If the controller fails, something solid must end the swing of a robot's elbow. This part stands in the lower arm, and a rib on the elbow runs against it from either side.

Datum is the arm's machined face. The arm is cast aluminium and has a reamed hole, 16 mm across and 40 mm deep, 97 mm from the elbow's axis. The rib passes from 8 mm off the face outward, and its wider foot begins at 26 mm, which the part mustn't touch. A polyurethane sleeve, 15 mm in bore, 26 mm outside and 21 mm long, cushions the contact and must not creep off.

The drive can push with 412 N m without leaving a permanent bend. In a crash at speed the part should yield rather than break, and is then replaced. One per robot, 800 a year.

The drive's 412 N m at 97 mm is a push of about 4.3 kN. It acts about 14.5 mm off the face, in the middle of the contact, so the 16 mm shank sees 62 N m and 154 MPa. S355 bears that without a set. I leave it soft, because a hardened pin could snap in a crash where this one bends.

The pin is turned from bar. Its shank is 0.04 mm over the hole's nominal size and is pressed in for the full 40 mm, which keeps the push's own peak pressure on the aluminium near 41 MPa. The grip of the fit, up to about 100 MPa in the tightest hole, comes on top.

It stands out 24 mm, 2 mm short of the rib's foot. The last 3 mm are a 20 mm head, which traps the sleeve against the casting. The sleeve is stretched on over the plain end before pressing, and a 1 mm chamfer there leads both jobs.

The model, in build123d:

```python
"""Elbow stop pin."""

from types import SimpleNamespace as Sizes
from build123d import *

LEAD = 0.5  # lead-in chamfer on seats and spigots


def outline(*corners):
    """A sketch through corners (x, y) or (x, y, radius)."""
    if sum(a[0] * b[1] - b[0] * a[1] for a, b in zip(corners, corners[1:] + corners[:1])) < 0:
        corners = corners[::-1]
    sketch = Face(Wire.make_polygon([c[:2] for c in corners]))
    for x, y, r in (c for c in corners if len(c) > 2 and c[2]):
        sketch = sketch.fillet_2d(r, [sketch.vertices().sort_by_distance((x, y, 0))[0]])
    return sketch


def half_section(profile):
    return Plane.XZ.location * outline(*((d / 2, *rest) for d, *rest in profile))


def spun(plane, profile, mode=Mode.ADD):
    """Revolves a closed profile of (diameter, z) or (diameter, z, radius) about the plane's z."""
    revolve(plane.location * half_section(profile), Axis(plane.origin, plane.z_dir), mode=mode)


def steps(*lengths, inside=False, lead=LEAD):
    """The profile of a shaft or bore from (diameter, from, to), with a chamfer on both ends and on the edge of any step over two leads high."""
    points, way = [], 1 if inside else -1
    for k, (d, start, end) in enumerate(lengths):
        before, after = (lengths[j][0] if 0 <= j < len(lengths) else None for j in (k - 1, k + 1))
        opens = [other is None or (other - d) * way > 4 * lead for other in (before, after)]
        points += [(d + way * 2 * lead, start), (d, start + lead)] if opens[0] else [(d, start)]
        points += [(d, end - lead), (d + way * 2 * lead, end)] if opens[1] else [(d, end)]
    return points


def turned(outside, inside=(), plane=Plane.XY, mode=Mode.ADD):
    """Revolves a ring or shaft between its outside and inside profiles."""
    spun(plane, [*outside, *reversed(inside or [(0, outside[0][1]), (0, outside[-1][1])])], mode)


def stop_pin(d, depth, out, sleeve):
    """The sleeve is stretched on over the pin's point, and lies captive between its head and the casting."""
    head, bore, length = d + 4, d - 1, out - 3
    return Sizes(**locals(), profile=steps((d + 0.04, -depth, length), (head, length, out), lead=1))


STOP_PINS = {1: stop_pin(20, 40, 40, 32), 3: stop_pin(16, 40, 24, 26)}
axis = 3

with BuildPart() as part:
    turned(STOP_PINS[axis].profile)

result = part.part
```
